Design the seal between a robot's elbow housing and its cover, for IP54 and wiping with alcohol. The housing is a cylinder 116 mm across outside and about 108 inside, cut off at 23° from square; the cover's foot runs parallel to this rim and spans diameters of 112.2 to 118.6 mm, seen along the cylinder's axis. Hard posts stop the cover 1.3 mm from the rim, measured square to it. The seal must stay in place on the slanted rim while the cover is off, may stand out past the housing by up to 1 mm, and is needed 2,500 times a year.

A cylinder cut at 23° has an elliptical rim, longer by 1 / cos 23° = 1.086. The gasket is therefore a flat ellipse, 126 × 116 mm outside and 119.5 × 110 inside, which a steel-rule die cuts from sheet in one stroke.

Closed-cell foam of 2 mm is squeezed to the 1.3 mm gap, by 35%. It yields to an uneven casting and asks little force of a plastic cover. An adhesive back holds it on the slope.

Seen along the axis, the ring runs from 110 to 116 mm. The inner edge lies fully on the housing's wall. The outer one keeps to the housing's own outline at the rim itself. But the foam stands square to the slope, so its upper face lies 1.3 × sin 23° = 0.5 mm further toward the low side: at the rim's lowest point the ring stands out by 0.5 mm, and by 2 × sin 23° = 0.8 mm while the cover is off and the foam is at its full height. An outside just 0.8 mm larger all round would stand out by 1.3 mm under the cover, level with its edge and 0.3 mm over the limit. Only the 1.9 mm between the foot's inner edge and the housing's outside is truly pressed, and at the rim's highest point the lean leaves 1.4 mm of it, so the ring must be stuck on centrally.

CAD program (FreeCAD, mm):

```python
"""Mid gasket."""

import math
import FreeCAD as App
import Part
from FreeCAD import Vector

GASKET = 2
r, slant = 58, 23  # the housing's outer radius, and its rim's angle from square

stretch = 1 / math.cos(math.radians(slant))


def ellipse(x_radius, y_radius):
    edge = Part.Ellipse(Vector(0, 0, 0), x_radius, y_radius).toShape()
    return Part.Face(Part.Wire([edge]))


outline = ellipse(r * stretch, r)  # the housing's outline: on the slope the foam leans out past it at the low side
opening = ellipse((r - 3) * stretch, r - 3)
piece = outline.extrude(Vector(0, 0, GASKET)).cut(opening.extrude(Vector(0, 0, GASKET)))

result = piece
Part.show(result)
```
